A motor hangs with its shaft down and carries a spur pinion. We need the piece that keeps the pinion up against the shaft's shoulder.

Take the pinion's lower face as datum. The pinion has a 22 mm bore with a keyway that reaches 13.7 mm from the axis. The shaft ends 17 mm above the datum and has an M6 thread in its end. A key carries the torque, and spur teeth give no axial thrust, so the piece takes only the screw's clamping force and the pinion's weight.

Below the datum the gear housing leaves a round space 40 mm across and 8 mm deep, with a central well 15 mm across that goes down to 13.5 mm. Shaft and pinion turn at up to 3,000 rpm in grease. Quantity: 300 a year.

The shaft ends inside the bore, so a screw head alone would have nothing to press on. A plain disc bridges the bore and bears on the pinion's end face.

At 34 mm across it reaches 3.3 mm beyond the top of the keyway and still clears the 40 mm space by 3 mm all round. It is 5 mm thick, which leaves 3 mm under it, and the M6 head drops into the central well. The hole is 6.6 mm, a normal clearance for M6.

C45 bar is strong enough for a clamped washer and needs no hardening, because nothing slides on it. The disc is turned and parted off, then faced on its back so that both sides are flat. The edges are broken 0.5 mm. Being round, it stays balanced at motor speed.

CAD program (build123d, mm):

```python
"""Pinion end plate. Its underside lies on z = 0; its top, on z = 5, bears on the pinion's lower face, the brief's datum."""

from typing import NamedTuple
from build123d import *

LEAD_IN = 0.5
CLEAR = {3: 3.4, 4: 4.5, 5: 5.5, 6: 6.6, 8: 9, 10: 11, 12: 13.5, 16: 17.5}


def profile(plane, points):
    with BuildSketch(plane) as sketch:
        Polygon(*[p[:2] for p in points], align=None)
        for u, v, r in (p for p in points if len(p) == 3):
            fillet(sketch.vertices().sort_by_distance((u, v, 0))[0], r)
    return sketch.sketch


def revolved(points, place=Location()):
    """A body of revolution about z from (r, z) or (r, z, corner radius)."""
    with BuildPart() as body:
        revolve(profile(Plane.XZ, points), Axis.Z)
    return place * body.part


def stepped(z, steps, sign=1, edge=LEAD_IN):
    """The (r, z) line of steps (diameter, end) from z on, with its proud edges broken and small steps ramped; sign is -1 in a bore."""
    points, sizes = [], [None, *(d for d, _ in steps), None]
    for before, (d, end), after in zip(sizes, steps, sizes[2:]):
        r = d / 2
        rise = [0 if d == 0 else 99 if other is None else sign * (d - other) / 2 for other in (before, after)]
        ramps = [[(r, at)] if up <= 0 else [(r - sign * edge, at), (r, at + way * edge)] if up > edge + 0.5 else [(r, at + way * 2 * edge)] for up, at, way in zip(rise, (z, end), (1, -1))]
        points += ramps[0] + ramps[1][::-1]
        z = end
    return points


class Turned(NamedTuple):
    """A turned blank: where it starts, and its steps (diameter, end) outside and inside."""
    start: float
    outside: list
    inside: list = []
    edge: float = LEAD_IN


END_PLATE = Turned(0, [(34, 5)], [(CLEAR[6], 5)])
blank = END_PLATE

inside = blank.inside or [(0, blank.outside[-1][1])]

result = revolved(stepped(blank.start, blank.outside, 1, blank.edge) + stepped(blank.start, inside, -1, blank.edge)[::-1])
```
